Behind an air conditioner's front panel lies a bay with 460 V switchgear. I need its inner cover, so that a technician can work beside it with the power on. 1,000 a year.

The bay's side walls are 1,510 mm apart over their outer faces, with 20 mm flanges turned inward for the cover to shut against. The cover's face stands 26 mm in front of those flanges. Between the rails below and above there are 534 mm. A piano hinge runs along the foot, and the cover folds down.

Datum: the left wall's outer face and the lower rail's top. The isolator's handle has its axis at 60 across, 266 up. It is mounted on a separate carrier plate on the cover's front, held by four M4 screws at 47 and 233 across, 156 and 376 up. Behind that plate, a 32 mm cup and two screws 84 mm apart, side by side on the axis, must pass through. A stiffening rib will be welded on the back, and so will an M6 earthing stud, at 162 across, 58 up. The handle locks the cover shut while the isolator is on. Two pot magnets, glued to the back at 12 and 1,498 across, 358 up, also hold it to the walls' flanges.

The cover has to be light to fold down by hand yet close a bay a metre and a half wide. I use 1 mm DC01; the face weighs 1.51 x 0.528 x 7.85 = 6.3 kg.

It is a tray, 1,510 x 528 mm, with 26 mm flanges on all four sides. They stiffen the edges, and the side flanges reach back to the bay's walls. The height leaves 2 mm below for the hinge and 4 mm above.

A window 110 mm wide and 130 mm high, centred on the handle's axis, lets the cup and its screws through. So close to the side it leaves only 5 mm of face at the left edge. The carrier plate bridges that weak spot, because its screws lie above and below the window. Their four holes are 5.4 mm, for self-clinching M4 nuts, as 1 mm sheet is too thin to tap.

Laser cutting and folding need no dies at this volume. Powder coat follows welding, with the earthing stud masked.

The model, in CadQuery:

```python
"""Power cover.

The origin is the middle of the front face, 755 across and 266 up from the brief's datum; x runs to the right, y up and z to the front.
LATCH_Z, DIVIDER_X, SWITCH_X, SWITCH_Z and PLATE_X count from the cabinet's left side and foot, where the datum lies at 458 across, 1362 up.
"""

import cadquery as cq

SKIN = 1
PANEL = 26
CLINCH = {4: (5.4, 7.9), 5: (6.4, 8.7)}  # self-clinching nuts: shank, body
LATCH_Z = 1362
DIVIDER_X = 1968
COVER_W, COVER_H = 1510, 528
SWITCH_X = 518
SWITCH_Z = 1628
PLATE_X = 598
PLATE_H = 240

COVER_X, COVER_Z = DIVIDER_X - COVER_W / 2, LATCH_Z + 2 + COVER_H / 2
SWITCH = (SWITCH_X - COVER_X, SWITCH_Z - COVER_Z, 0)
SWITCH_PLATE = (PLATE_X - COVER_X, SWITCH_Z - COVER_Z, 0)


def block(size, width, bottom, top, r):
    """A block with its two top edges along y rounded."""
    return (
        cq.Workplane("XY", origin=(0, 0, bottom))
        .box(size, width, top - bottom, centered=(True, True, False))
        .edges("|Y and >Z")
        .fillet(r)
    )


def strip(size, t, depth, width):
    """A web with a flange at each end; bends have an inside radius of t."""
    outside = block(size, width, -depth, 0, 2 * t)
    inside = block(size - 2 * t, width, -depth, -t, t)
    return outside.cut(inside)


def tray(w, h, t, depth):
    """A sheet with its face on z = 0 and four flanges behind it, relieved at the corners."""
    relief = 5 * t
    sides = strip(w, t, depth, h - relief)
    ends = strip(h, t, depth, w - relief).rotate((0, 0, 0), (0, 0, 1), 90)
    return sides.union(ends)


cover = (
    tray(COVER_W, COVER_H, SKIN, PANEL)
    .copyWorkplane(cq.Workplane("XY", origin=SWITCH))
    .rect(110, 130)
    .cutBlind(-3)
    .copyWorkplane(cq.Workplane("XY", origin=SWITCH_PLATE))
    .rarray(186, PLATE_H - 20, 2, 2)
    .hole(CLINCH[4][0], 10)
)

result = cover
```
